Please design the upper clamp plate for the arms of a small quadcopter. Four arm roots lie against its underside, with a floor plate below them.

From x = 0 on the centreline and y = 0 midway between the rotors, nose at -y, the M3 arm screws come up at (±9.3, -43.2), (±21.2, -36.1), (±17.4, -14.4) and (±16.6, -0.5). They end 4.5 mm above your underside and need lasting threads, because arms are changed often. Four more M3 screws pass through to the electronics at (±10, -15.4) and (±10, -35.4). Over the arm screws, parts of a circuit board hang down to 5.8 mm above your underside.

The worst load is 100 N upward on a landing foot, 92 mm from its arm's screws. Keep it light. We build 2,000 craft a year with one plate each.

Threads cut in thin aluminium would wear with every arm change, so the arm screws get steel clinch nuts. These need a sheet softer than themselves, which settles 6061-T6 for this plate. It is milled from sheet and anodised.

The nuts sit on the top face in 4.2 mm holes, so a tightened screw pulls them into the plate. With 3 mm of plate and 1.5 mm of nut, the screw ends flush at 4.5 mm, 1.3 mm below the board's parts. The holes for the electronics' screws are 3.1 mm, with a lead-in underneath because the plate is lowered over them.

The outline covers only the clamp area, about 51 mm wide. Three vents go through it, and pockets from below leave a 0.8 mm floor. Full thickness stays round every screw and along the edges, where the arms lever against the plate.

The model, in CadQuery:

```python
"""Middle plate."""

import cadquery as cq

MOTOR_X, MOTOR_Y = 67.5, 51.7
FRONT_SWEEP, REAR_SWEEP = -13, 49.5  # each arm's angle from the cross axis
MIDDLE_T = 3
M3_CLOSE = 3.1
LEAD_IN = 0.3
FRONT_REACH, REAR_REACH = 53.6, 77.8  # motor to the middle of the two arm screws
ROOT_SCREWS = [(5, 4.8), (-5, -4.8)]
STACK_Y, STACK_SQUARE = -25.4, 20
CLAMP = [(22.5, -44.5), (25.8, -36), (22.7, -31), (22.7, -10), (20.5, 2.5)]
MIDDLE = [(13, -47.5), *CLAMP, (14, 4.3)]
CLAMP_VENTS = [[(5, -40), (6, -33)], [(17, -29), (17, -21)], [(6, -11.5), (13, -8), (11.5, -2.5)]]  # in both clamp plates
VENT_R = 2
PRESS_NUT_HOLE = 4.2
POCKET_FLOOR, POCKET_R = 0.8, 1.6
REAR_SEATS = [(6, -19.5), (6, -7), (20.5, -10.5), (19.8, -5)]  # round the rear arm's screws, in both clamp plates
DECK_POCKETS = [[(5, -45.5), (5, -41.5)], [(12, -31.4), (12, -19.5), *REAR_SEATS, (9.5, -5), (9.5, 1.5)]]
DECK_SIDE_POCKET = [(13.8, -31.4), (13.8, -45.3), (21, -43.3), (21, -40), (17.2, -38.8), (17.2, -31.4)]  # a whole outline, one on each side
SIDES = (1, -1)


def mirrored(points):
    return [(-x, y) for x, y in reversed(points)]


def both(half):
    """A symmetric outline from its +x half."""
    return [*half, *mirrored(half)]


def pair(point):
    return [(side * point[0], point[1]) for side in SIDES]


def outline(points, radius):
    """A flat shape through the points, with its corners rounded."""
    return cq.Sketch().polygon([*points, points[0]]).vertices().fillet(radius).reset()


def twins(points, radius):
    return [outline(points, radius), outline(mirrored(points), radius)]


def motor_place(sweep):
    """The +x motor's foot, with +x along the arm toward the body."""
    y = MOTOR_Y if sweep > 0 else -MOTOR_Y
    return cq.Location((MOTOR_X, y, 0), (0, 0, 1), 180 + sweep)


ARMS = [(FRONT_SWEEP, FRONT_REACH), (REAR_SWEEP, REAR_REACH)]
ARM_SCREWS = [
    spot
    for sweep, reach in ARMS
    for x, y in ROOT_SCREWS
    for spot in pair((motor_place(sweep) * cq.Location((reach + x, y, 0))).toTuple()[0])
]


def clamp_vents():
    return [outline(both(vent), VENT_R) for vent in CLAMP_VENTS]


def middle_pockets():
    return [*[outline(both(half), POCKET_R) for half in DECK_POCKETS], *twins(DECK_SIDE_POCKET, POCKET_R)]


vents = cq.Workplane("XY").placeSketch(*clamp_vents()).extrude(MIDDLE_T)
pockets = cq.Workplane("XY").placeSketch(*middle_pockets()).extrude(MIDDLE_T - POCKET_FLOOR)

result = (
    cq.Workplane("XY")
    .placeSketch(outline(both(MIDDLE), 2))
    .extrude(MIDDLE_T)
    .cut(vents)
    .cut(pockets)
    .pushPoints(ARM_SCREWS)
    .circle(PRESS_NUT_HOLE / 2)
    .cutBlind(MIDDLE_T)
    .faces("<Z")
    .workplane(origin=(0, STACK_Y, 0))
    .rarray(STACK_SQUARE, STACK_SQUARE, 2, 2)
    .cskHole(M3_CLOSE, M3_CLOSE + 2 * LEAD_IN, 90)
)
```
